A crank of 3 mm steel plate closes the contacts of a transfer switch, and this pin joins it to its drive link and its opening spring. Measured outward from the crank's face, the link fills 0.3 to 3.3 mm and has a 5 mm eye, and the spring's hook, of 1.2 mm wire, pulls at 7.5 mm. The link pushes with up to 250 N and turns up to 68° on the pin at each of 6,000 operations; the spring pulls the opposite way with up to 58 N. The crank has a 4 mm hole for the pin, with 1 mm of room behind it, and a housing stands 11 mm in front. The joint is greased, and 20,000 pins are needed a year.

The pin has to wear well at one end and be riveted at the other. Case-hardening steel allows both: the pin is cold headed, grooved, hardened everywhere but on its tenon, ground and zinc plated.

The journal is 4.94 mm, 0.06 under the link's eye. Its bearing pressure is 250 / (4.94 x 3) = 17 MPa. The 4 mm tenon passes through the crank and is riveted to a head 0.7 mm high, which leaves 0.3 mm behind it. At the tenon, the link's load 1.8 mm out gives 250 x 1.8 / 6.28 = 72 MPa. The spring alone would give about 70 MPa, and the two oppose each other.

A groove at 3.4 mm takes a clip that keeps the link on. A second groove, 2 mm wide and centred at 7.5, holds the spring's hook in place. The pin ends at 9.5 mm, 1.5 short of the housing.

CAD program (FreeCAD, mm):

```python
"""Crank pin."""

import FreeCAD as App
import Part
from FreeCAD import Vector

LINK_THICK = 3
CRANK_X = 105.5
LINK_X = 108.8
SPRING_X = 114.5
PIN = 5
TENON = 4
RIVET_HEAD = 0.7
GROUND5 = PIN - 0.06  # as ground, where the contacts' force goes through
HOOK_GROOVE = 0.65  # a hook lies in a groove of this share of its pin's diameter


def tenon(diameter, grip):
    """Passes through a plate under the shoulder at z = 0, and is riveted over."""
    head = diameter / 2 + 0.8
    return [(0, -grip - RIVET_HEAD), (head - 0.2, -grip - RIVET_HEAD), (head, -grip), (diameter / 2, -grip), (diameter / 2, 0)]


def clip_groove(diameter, at):
    """The groove for a DIN 6799 clip, as part of a pin's profile."""
    root, wide = CLIP_GROOVES[round(diameter)]
    return [(diameter / 2, at), (root / 2, at), (root / 2, at + wide), (diameter / 2, at + wide)]


def spring_groove(diameter, at):
    root, wide = HOOK_GROOVE * diameter, 2
    return [(diameter / 2, at - wide / 2), (root / 2, at - wide / 2), (root / 2, at + wide / 2), (diameter / 2, at + wide / 2)]


def pin_end(diameter, at):
    return [(diameter / 2, at - 0.3), (diameter / 2 - 0.3, at), (0, at)]


def round_piece(*profile):
    """The profile is in (radius, height)."""
    points = [Vector(r, 0, z) for r, z in profile]
    face = Part.Face(Part.makePolygon(points + points[:1]))
    return face.revolve(Vector(0, 0, 0), Vector(0, 0, 1), 360)


CLIP_GROOVES = {3: (2.3, 0.65), 4: (3.2, 0.65), 5: (4, 0.75), 10: (8, 1.05)}  # root and width, by shaft
CRANK_FACE = CRANK_X - LINK_THICK / 2
LINK_FACE = LINK_X - LINK_THICK / 2
CRANK_BACK = CRANK_FACE + LINK_THICK
LINK_BACK = LINK_FACE + LINK_THICK
CLIP_AT = LINK_BACK + 0.1 - CRANK_BACK

hook = SPRING_X - CRANK_BACK

result = round_piece(*tenon(TENON, LINK_THICK), (GROUND5 / 2, 0), *clip_groove(GROUND5, CLIP_AT), *spring_groove(GROUND5, hook), *pin_end(GROUND5, hook + 2))
Part.show(result)
```
